Design the cover that closes one 14 mm cylinder bore of a swivel unit, holds its adjustable end stop and lets in air at up to 8 bar. Seen from outside, with the bore's axis as origin, M3 threads in the housing's end face lie at (10, 6), (-10, 6) and (-10, -6) mm; the housing is 26 mm wide and 40 mm high, and a like cover sits 22 mm away. The stop is an M6 screw on the bore's axis, fitted from inside and locked outside by a nut 10 mm across flats on an 11 mm sealing washer; it passes on up to 417 N outwards. Air comes through an M5 fitting beside the nut, parallel to the screw, whose thread needs a hole about 6 mm deep. A flat gasket in the housing seals the joint. We need 1,200 a year.

Aluminium 6061-T6, milled from flat bar in two set-ups on a mill with a rotary axis and hard anodised, is light and needs no tooling. A 13.95 mm spigot, 1.9 mm long, centres the cover in the bore. It also lengthens the M6 thread from 6.2 to 8.1 mm, which helps in aluminium.

The plate is 6.2 mm thick, too thin for the fitting's hole with its drill point. Only the corner by the port therefore rises to 9 mm, cut back to a radius of 5.9 mm so that the nut's 5.8 mm corners can turn.

The port lies 9.5 mm from the axis, outside the bore. A 2.45 mm cross drilling takes the air inwards to a 1.8 mm hole through the spigot. Its mouth in the side is closed by a pressed-in 2.5 mm ball.

Scallops of 7.5 mm radius sink the screw seats to 3.5 mm above the joint. At 18 mm high, the cover leaves 4 mm to its neighbour.

The part in build123d (millimetres):

```python
"""Stop cover. The joint face is x = 0, and X points into the bore. Z is up.

Seen from outside, Y points left: y is the brief's first coordinate with its sign changed.
"""

from math import radians, tan
from typing import NamedTuple
from build123d import *

BORE = 14
BORE_Z = 11                     # half the distance between the two covers' bores
PLAY = 0.05                     # the spigot's fit, off its diameter
LEAD_IN = 0.3
THICK, WIDE, CORNER = 26, 40, 2
FACE = THICK / 2
COVER_H = WIDE - 2 * BORE_Z
SCREW_Y, SCREW_Z = 10, 6                                # each head bears on its whole rim, just inside the chamfer
END_SCREWS = [(-SCREW_Y, SCREW_Z), (SCREW_Y, SCREW_Z), (SCREW_Y, -SCREW_Z)]
SCALLOP_R = 7.5
COVER_T, COVER_SEAT, BOSS_T = 6.2, 3.5, 9
COVER_SPIGOT = 1.9                                      # centres the cover in its bore
BOSS_Y, BOSS_Z, NUT_ROOM_R = -4.5, -0.7, 5.9
PORT_Y, PORT_Z = -8.5, -4.2
CROSS_X, CROSS_D, INLET_Y = -2.5, 2.45, -3.3            # from the port to the chamber
PITCHES = {2.5: 0.45, 3: 0.5, 5: 0.8, 6: 1}
POINT_ANGLE = 118


class Drilling(NamedTuple):
    """A hole from its mouth along a direction. Depths are to the end of the full diameter."""
    at: tuple
    along: tuple
    d: float
    depth: float
    thread: float = 0
    thread_depth: float = 0
    flat: bool = False


def tapped(at, along, thread, thread_depth, depth, pitch=None, flat=False):
    return Drilling(at, along, round(thread - (pitch or PITCHES[thread]), 2), depth, thread, thread_depth, flat)


def drill(holes):
    """Cuts the holes from the piece that is being built."""
    foot = (Align.CENTER, Align.CENTER, Align.MIN)
    for hole in holes:
        mouth = Plane(origin=hole.at, z_dir=hole.along)
        with Locations(mouth):
            Cylinder(hole.d / 2, hole.depth, align=foot, mode=Mode.SUBTRACT)
            if hole.thread:
                Cylinder(hole.thread / 2, hole.thread_depth, align=foot, mode=Mode.SUBTRACT)
        if not hole.flat:
            with Locations(mouth.offset(hole.depth)):
                Cone(hole.d / 2, 0, hole.d / 2 / tan(radians(POINT_ANGLE / 2)), align=foot, mode=Mode.SUBTRACT)


PX = (1, 0, 0)
MX = (-1, 0, 0)
PY = (0, 1, 0)


def section(high):
    """The cover's outline, as y and z."""
    with BuildSketch() as sketch:
        Rectangle(THICK, high)
        chamfer(sketch.vertices(), CORNER)
    return sketch.sketch


COVER_SCALLOPS = [(y / SCREW_Y * FACE, z / SCREW_Z * COVER_H / 2, SCALLOP_R) for y, z in END_SCREWS]


def scallops(circles):
    with BuildSketch() as sketch:
        for y, z, r in circles:
            with Locations((y, z)):
                Circle(r)
    return sketch.sketch


COVER_HOLES = [
    *(Drilling((0, y, z), MX, 3.4, COVER_SEAT, flat=True) for y, z in END_SCREWS),
    tapped((COVER_SPIGOT, 0, 0), MX, 6, COVER_SPIGOT + COVER_T, COVER_SPIGOT + COVER_T, flat=True),
    Drilling((COVER_SPIGOT, INLET_Y, PORT_Z), MX, 1.8, COVER_SPIGOT - CROSS_X),
    tapped((-BOSS_T, PORT_Y, PORT_Z), PX, 5, 4.8, 6.1),
    Drilling((CROSS_X, -FACE, PORT_Z), PY, CROSS_D, FACE + INLET_Y),
]


def port_boss():
    with BuildSketch() as sketch:
        add(section(COVER_H))
        with Locations((BOSS_Y, BOSS_Z)):
            Rectangle(THICK, COVER_H, align=Align.MAX, mode=Mode.INTERSECT)
        Circle(NUT_ROOM_R, mode=Mode.SUBTRACT)
    return sketch.sketch


with BuildPart() as part:
    extrude(Plane.YZ * section(COVER_H), -COVER_T)
    extrude(Plane.YZ * port_boss(), BOSS_T, dir=MX)
    extrude(Plane.YZ.offset(-COVER_SEAT) * scallops(COVER_SCALLOPS), -BOSS_T, mode=Mode.SUBTRACT)
    with BuildSketch(Plane.YZ):
        Circle((BORE - PLAY) / 2)
    extrude(amount=COVER_SPIGOT)
    chamfer(part.faces().sort_by(Axis.X)[-1].edges(), LEAD_IN)
    drill(COVER_HOLES)

result = part.part
```
